The holder carries two temperature probes into a gas pipe and can be taken out for cleaning. Heights are from the top of its copper seal, 16 x 22 mm.
- Below: a 16 mm port; the pipe's bore begins at -62.4.
- Around the seal: a 22.2 mm recess, open at +15.
- Above: a union nut with a 16.5 mm hole presses down with 17 kN. It must not touch the recess's rim. Its top comes to about +22.
- Two 316L sheaths, 3.2 mm across, hang 7 mm apart across the flow, their upper ends at -48. Their leads run up, with slack to stow.
- A glass feedthrough in 316L closes the top: spigot 9.9 x 3 mm, flange 15.8 mm.
- A 3 x 5 mm key pin at +3.5 points downstream, its tip 12.2 mm off the axis. It slides in a 4 mm keyway in the recess's wall, which reaches 13.1 mm off the axis and down to +1.

Outside pressure is 60 bar at proof test, with air inside; gas reaches 180 °C. Make 3,000 a year.

It is a round part with everything on one axis except the probes and the key pin, so it is turned from 316L bar, a steel that welds to sheaths and feedthrough.

A 22 mm collar, 16 mm high, sits on the seal. Its top stands 1 mm above the recess, so the nut bears on the collar and nowhere else. Below it, 8 mm of stem at 15.8 mm guides the holder in the port; the rest is 14 mm and goes in freely.

A 10 mm bore from the top takes the leads and their slack. The stem wall is then 2 mm, and 60 bar outside gives 6 x 7 / 2 = 21 MPa. The bore leaves an 8 mm floor, 6.2 mm at the drill's point. Each sheath has a pocket 3.25 mm wide and 3 mm deep in it, with a 2.5 mm hole for its leads. The top ends at +23, 1 mm clear of the nut, where the feedthrough can be welded. The pin's hole is 2.99 mm, a press fit.

The part in CadQuery (millimetres):

```python
"""Probe holder. z = 0 is the pipe's axis, and the top of the copper seal, the brief's zero, is at z = 87; +y is downstream."""

import cadquery as cq

PLAY = 0.05  # added to the diameter of the sheaths' pockets
PIN_PRESS = 0.01  # the key pin's hole is reamed so much under the pin
SEAT_Z = 85.5
SEAL_T, COLLAR_R, COLLAR_H, STEM_R, GUIDE_R, GUIDE_L, STEM_BORE = 1.5, 11, 16, 7, 7.9, 8, 10
STEM_FROM, STEM_TO, STEM_FLOOR, STEM_POINT, STEM_EDGE = 36, 110, 8, 1.8, 0.5
COLLAR_Z = SEAT_Z + SEAL_T
STEM = [(STEM_R - STEM_EDGE, STEM_FROM), (STEM_R, STEM_FROM + STEM_EDGE), (STEM_R, COLLAR_Z - GUIDE_L - 2), (GUIDE_R, COLLAR_Z - GUIDE_L), (GUIDE_R, COLLAR_Z), (COLLAR_R, COLLAR_Z)]
KEY_D = 3
KEY_Z = 90.5
KEY_DEPTH = 4.3
SHEATH_D = 3.2
SHEATH_IN = 3
PROBE_OFF = 3.5
LEAD_HOLE = 2.5
PROBES = [(side * PROBE_OFF, 0) for side in (1, -1)]


def revolved(profile):
    return cq.Workplane("XZ").polyline(profile).close().revolve(360, (0, 0), (0, 1))


floor, shoulder = STEM_FROM + STEM_FLOOR, COLLAR_Z + COLLAR_H
holder = revolved([(0, STEM_FROM), *STEM, (COLLAR_R, shoulder), (GUIDE_R, shoulder), (GUIDE_R, STEM_TO), (0, STEM_TO)])
bore = revolved([(0, floor - STEM_POINT), (STEM_BORE / 2, floor), (STEM_BORE / 2, STEM_TO), (0, STEM_TO)])
sheaths = (
    cq.Workplane("XY", origin=(0, 0, STEM_FROM))
    .pushPoints(PROBES)
    .circle((SHEATH_D + PLAY) / 2)
    .extrude(SHEATH_IN)
)
leads = (
    cq.Workplane("XY", origin=(0, 0, STEM_FROM + SHEATH_IN))
    .pushPoints(PROBES)
    .circle(LEAD_HOLE / 2)
    .extrude(STEM_FLOOR)
)
key = (
    cq.Workplane("XZ", origin=(0, COLLAR_R, KEY_Z))
    .circle((KEY_D - PIN_PRESS) / 2)
    .extrude(KEY_DEPTH)
)

result = holder.cut(bore).cut(sheaths).cut(leads).cut(key)
```
